- Turns the bit of an automatic screwdriver: 600 rpm, 1.5 N m and 80 N of thrust at peak.
- Datum: the underside of the carriage that carries it; up is away from the work; mm.
- Two bearings 8 × 16 × 5, at 0 to 5 and 10 to 15, on the two sides of a shoulder in the carriage. Their inner rings are 10.6 across.
- Drive from above: a hexagon of 4 mm across flats, which reaches down to 13.5. The servo's round shaft begins at 19.5.
- Bit: shank of 6.35 mm hexagon, with its end at −27.5. It must stay in by itself, yet be drawn out by hand from below.
- At full stroke, a plate lies at −38.
- Thrust pushes the spindle up.
- One per tool, 150 a year.

The spindle carries torque between two hexagons in a small diameter, so I turn it from 42CrMo4 and broach both ends.

Its journal is 8.005 mm, slightly tight in the bearings' inner rings, which turn with it. Below them the nose is 11 mm thick. The shoulder between is 10.4 mm across, so it bears on the inner ring alone and passes the bit's thrust into the lower bearing. A groove of 7.6 mm above the upper bearing takes a circlip.

The lower socket is 6.4 mm across flats and 9.5 mm deep, with room behind it for a 3 mm magnet that holds the bit. It ends at −37, 1 mm above the plate at full stroke. The upper socket is 4.05 mm across flats and 6 mm deep.

The weakest section is the groove over the upper hexagon. At 1.5 N m it sees 1,500 × 3.8 / 280 = 20 MPa.

The part in CadQuery (millimetres):

```python
"""Spindle. The brief's datum, the underside of the carriage, lies at z = 56; up is the same."""

import math

import cadquery as cq

CARRIAGE_LOW = 56
CARRIAGE_TOP = 78
BIT_HEX = 6.35
SPINDLE_END = 19
BIT_SOCKET = 9.5
MAGNET = (6, 3)

SPINDLE_D = 8
BEARING_W = 5
COUPLING = 4
JOURNAL = SPINDLE_D + 0.005
UPPER_BEARING_Z = CARRIAGE_LOW + 10
CLIP_GROOVE, CLIP_Z, SPINDLE_TOP = 7.6, UPPER_BEARING_Z + BEARING_W, CARRIAGE_TOP - 3
SPINDLE = [(5, SPINDLE_END), (5.5, SPINDLE_END + 0.5), (5.5, CARRIAGE_LOW - 1), (5.2, CARRIAGE_LOW), (JOURNAL / 2, CARRIAGE_LOW), (JOURNAL / 2, CLIP_Z), (CLIP_GROOVE / 2, CLIP_Z), (CLIP_GROOVE / 2, CLIP_Z + 0.9), (JOURNAL / 2, CLIP_Z + 0.9),
           (JOURNAL / 2, SPINDLE_TOP - 0.3), (SPINDLE_D / 2 - 0.3, SPINDLE_TOP)]
SPINDLE_SOCKETS = [(COUPLING + 0.05, 6, cq.Plane((0, 0, SPINDLE_TOP), (1, 0, 0), (0, 0, 1))),
                   (BIT_HEX + 0.05, BIT_SOCKET, cq.Plane((0, 0, SPINDLE_END), (1, 0, 0), (0, 0, -1)))]

spindle = (
    cq.Workplane("XZ")
    .polyline([(0, SPINDLE_END), *SPINDLE, (0, SPINDLE_TOP)])
    .close()
    .revolve(360, (0, 0, 0), (0, 1, 0))
)
for (across, depth, on), beyond in zip(SPINDLE_SOCKETS, (1.5, MAGNET[1])):
    spindle = spindle.cut(cq.Workplane(on).circle(across / 2).extrude(-(depth + beyond)))
    spindle = spindle.cut(cq.Workplane(on).polygon(6, across / math.cos(math.pi / 6)).extrude(-depth))

result = spindle
```
